The player works each trumpet valve with a fingertip on top of its stem. Design the piece under that fingertip.

- The stem is 6 mm across and ends square, with an M3 × 0.5 hole threaded 7 mm deep.
- A rubber ring, 13.5 mm outside, 5.4 mm inside and 1.5 mm thick, is glued beneath and softens the landing.
- A pearl disc, 12.7 mm across and 1.5 mm thick, is let in flush on top.
- Neighbouring stems are 25.5 mm apart; fingers must not catch between them.
- Finger load is 3 N, possibly right at the edge.
- It comes off by hand for cleaning, and it adds to the mass that the spring must return.
- Sweat is constant. 4,500 a year.

At 17 mm across, the button gives the fingertip room and leaves 8.5 mm to its neighbour. It is 5.2 mm high, with rounded or chamfered edges so that a finger slides off without catching.

I turn it from C360 brass with its stud in one piece, so no separate screw can work loose. The M3 stud is 5.5 mm long and stays clear of the bottom of the 7 mm thread. A relief 1.5 mm long under the head lets the button seat square on the stem.

That relief is the weakest section, 2.2 mm across. With 3 N at the edge it sees 3 × 8.5 / 1.05 = 24 MPa, even if the stem's face gave no support.

The pocket on top is 13 mm across and 1.5 mm deep, which leaves room for glue round the pearl. The flat underside is 14.4 mm across and backs the whole rubber ring.

The part in CadQuery (millimetres):

```python
"""Button."""

import cadquery as cq

RELIEF_W = 1.5
RELIEF_H = 0.4
STUD_THREAD = 3
STUD_L = 5.5
BUTTON_D = 17
BUTTON_H = 5.2
PEARL_SEAT = 13
PEARL_T = 1.5

r, stud, neck = BUTTON_D / 2, STUD_THREAD / 2, STUD_THREAD / 2 - RELIEF_H
button = (
    cq.Workplane("XZ")
    .moveTo(0, -STUD_L)
    .lineTo(neck, -STUD_L)
    .lineTo(stud, RELIEF_H - STUD_L)
    .lineTo(stud, -RELIEF_W)
    .lineTo(neck, -RELIEF_W)
    .lineTo(neck, 0)
    .lineTo(r - 1.3, 0)
    .sagittaArc((r - 0.6, 1.4), -0.1)
    .lineTo(r, 2)
    .lineTo(r, BUTTON_H - 0.8)
    .sagittaArc((r - 0.8, BUTTON_H), -0.23)
    .lineTo(0, BUTTON_H)
    .close()
    .revolve(360, (0, 0, 0), (0, 1, 0))
)
button = button.faces(">Z").workplane(origin=(0, 0, BUTTON_H)).hole(PEARL_SEAT, PEARL_T)  # seat of the inlay

result = button
```
